The inner ring of a flexible ball bearing, machined round and sprung oval by a cam. Heights run forward from the cam's shoulder, on which it rests.

- Cam: an oval of 31.01 x 29.41 mm, 30.21 mm mean (±0.008 mm), up to height 4.6, with a 0.3 mm bevel on its nose. The nose enters this part from the rear. The shoulder is 32 mm across. The ring must grip the cam without a key.
- Balls: 23 of 3.5 mm on a 35.2 mm circle, centred at height 2.25. They are chosen by size to set the play. The opposite track is 38.7 mm across; 0.006 mm of play must be left once this part is on the cam.
- Cage: 33.5 mm inside. As the bearing goes oval they close on each other by up to 0.4 mm.
- Turns with the cam at up to 7,200 rpm, greased, with about 350 N on each lobe.
- Yearly quantity 6,000.

The ring has to be hard enough for balls and thin enough to bend. It is 100Cr6, turned from tube, hardened and ground round.

Its bore is 30.2 mm, ground to JS5 (±0.0055 mm). The cam stretches it by 0.017 mm, which gives about 115 MPa of hoop stress and the grip. With the cam's ±0.008 mm the stretch lies between 0.004 and 0.031 mm, so the fit never goes loose. The ring is 1 mm thick at its shoulders, where the oval adds 205,000 x 0.5 x 3 x 0.4 / 15.6² = about 500 MPa of bending. Hardened steel carries this, and since the ring turns with the cam the bending stays constant.

The groove has a radius of 1.82 mm, 0.52 of the ball's diameter, and is 0.25 mm deep. Its track is ground smaller by the coming stretch, so that 0.006 mm of play is left on the cam at the middle of both tolerances. These shift the play by up to 0.0135 mm either way, and balls chosen by size bring it back to 0.006 mm. The shoulders, 32.2 mm across, are 0.66 mm from the cage while round, more than the 0.4 mm by which that gap closes.

A 30° cone opens the bore's rear end by 0.35 mm a side. With the cam's bevel it gives 0.65 mm of lead-in, more than the 0.4 mm it must spring.

The part in build123d (millimetres):

```python
"""Inner race."""

import math
from build123d import *

LEAD_SLOPE = math.tan(math.radians(30))  # of the cone by which the cam springs the race oval
MODULE = 0.4
FLEX_TEETH = 100
SPLINE_TEETH = FLEX_TEETH + 2
WAVE = MODULE * (SPLINE_TEETH - FLEX_TEETH) / 2
FINE_EDGE = 0.15
CAM_D = 30.2  # mean; the oval is 2 x WAVE more along its lobes and as much less across them
CAM_PRESS = 0.012  # with the oval's longer girth, 115 MPa of hoop stress in the race; the oval keys it, and the fit holds 300 N along the axis
RACE_W = 4.5
RACE_LEAD = 0.35  # with the chamfer that it meets, more than the wave
BALL_D = 3.5
BALL_CIRCLE_D = 35.2
GROOVE_R, GROOVE_DEPTH = 0.52 * BALL_D, 0.25
RACE_GROWTH = CAM_PRESS + WAVE ** 2 / CAM_D  # the cam stretches the inner race by its fit and by the oval's longer girth
BALL_PLAY = 0.006  # left across the bearing once it is on the cam, for the inner race and balls to run warm
INNER_TRACK_R = (BALL_CIRCLE_D - BALL_D - RACE_GROWTH - BALL_PLAY) / 2


def half_section(corners):
    """A half section to revolve about z, from (r, z) corners; a third number breaks that corner, or rounds it if negative."""
    with BuildSketch() as sketch:
        Polygon(*[c[:2] for c in corners], align=None)
        for r, z, size in (c for c in corners if len(c) == 3):
            corner = sketch.vertices().sort_by_distance((r, z, 0))[0]
            chamfer(corner, size) if size > 0 else fillet(corner, -size)
    return Plane.XZ * sketch.sketch


fitted_r = CAM_D / 2
land_r = INNER_TRACK_R + GROOVE_DEPTH
groove_centre_r = INNER_TRACK_R + GROOVE_R

nose = fitted_r + math.copysign(RACE_LEAD, land_r - fitted_r)
half = half_section([(fitted_r, RACE_LEAD / LEAD_SLOPE), (nose, 0), (land_r, 0, FINE_EDGE), (land_r, RACE_W, FINE_EDGE), (fitted_r, RACE_W, FINE_EDGE)])
with BuildPart() as ring:
    revolve(half, Axis.Z)
    with Locations((0, 0, RACE_W / 2)):
        Torus(groove_centre_r, GROOVE_R, mode=Mode.SUBTRACT)

result = ring.part
```
